A handwheel shaft of 11.95 mm needs a worm, 5,000 a year, to turn a water valve's quadrant through 90° in ten turns or fewer and hold it against the flow at a friction of 0.1. The quadrant, its axis 44 mm from the worm's, has 20° teeth of module 2, 32 to the full circle; their throated tips come within 10.4 mm of the worm's axis and the gaps end 14.2 mm from it. Seen from the wheel the quadrant lies to the right, and clockwise at the wheel must turn it clockwise seen from above; thrust bearings of 12 x 26 mm stand 22.25 mm either side of the worm's middle, the shaft has a 4 mm cross hole 17 mm from the middle, away from the wheel, and the worm, greased once for life, takes 24 Nm from the shaft and 10 kN of thrust at worst.

One start moves the quadrant one tooth a turn, so 90° takes eight turns. The 44 mm centre distance less the quadrant's 32 mm pitch radius gives a 24 mm pitch diameter and a lead angle of atan(6.28 / 75.4) = 4.8°, which locks at a friction of 0.1. Two starts would give 9.5° and run back. The thread is left-handed to give the asked direction.

The thread runs from 20 to 27.2 mm in diameter, clear of the quadrant's tips and gaps. It keeps full height for 19 mm, three pitches, which covers the whole mesh. In the middle plane the teeth touch along 8.7 mm of the line of action, against a base pitch of 5.9 mm, so one or two teeth carry the thrust, and at times one takes all 10 kN. The flanks slide under load on one fill of grease, so the worm is turned from 16MnCr5 and case-hardened.

The 19.5 mm ends lie below the thread's root, so the threading tool runs out freely. At 44.2 mm long, the worm has 0.15 mm of play at each bearing. A 4 mm pin, 18 mm long, bears on 3 mm of each wall: 24,000 / (2 × 7.5 × 4 × 3) = 133 MPa.

The part in CadQuery (millimetres):

```python
"""Worm. Along z, with a groove toward -y at its middle."""

from math import pi, radians, tan
import cadquery as cq

MODULE = 2
PRESSURE_ANGLE = 20
WORM_D = 24
LEAD = pi * MODULE
ADDENDUM = 0.8 * MODULE
WORM_TIP, WORM_ROOT = WORM_D / 2 + ADDENDUM, WORM_D / 2 - MODULE
WORM_GAP, WORM_L, THREAD_L, WORM_HUB, WORM_PIN = 1.7, 44.2, 21, 19.5, -17
SHAFT_D = 12
PIN_D = 4


flank = WORM_GAP / 2 + (WORM_TIP + 0.5 - WORM_ROOT) * tan(radians(PRESSURE_ANGLE))
helix = cq.Wire.makeHelix(LEAD, LEAD, WORM_ROOT, lefthand=True)
groove = (
    cq.Workplane("XZ")
    .polyline([(WORM_ROOT, -WORM_GAP / 2), (WORM_TIP + 0.5, -flank), (WORM_TIP + 0.5, flank), (WORM_ROOT, WORM_GAP / 2)])
    .close()
    .sweep(cq.Workplane(obj=helix), isFrenet=True)
    .rotate((0, 0, 0), (0, 0, 1), -90)
)

half = [(SHAFT_D / 2, WORM_L / 2), (WORM_HUB / 2, WORM_L / 2), (WORM_HUB / 2, THREAD_L / 2 + 2), (WORM_TIP, THREAD_L / 2 - 1)]
worm = (
    cq.Workplane("XZ")
    .polyline([(r, -z) for r, z in half] + half[::-1])
    .close()
    .revolve(360, (0, 0, 0), (0, 1, 0))
)
for turn in range(-3, 3):
    worm = worm.cut(groove.translate((0, 0, turn * LEAD)))
worm = worm.cut(
    cq.Workplane("YZ").center(0, WORM_PIN).circle(PIN_D / 2).extrude(WORM_HUB, both=True)
)

result = worm
```
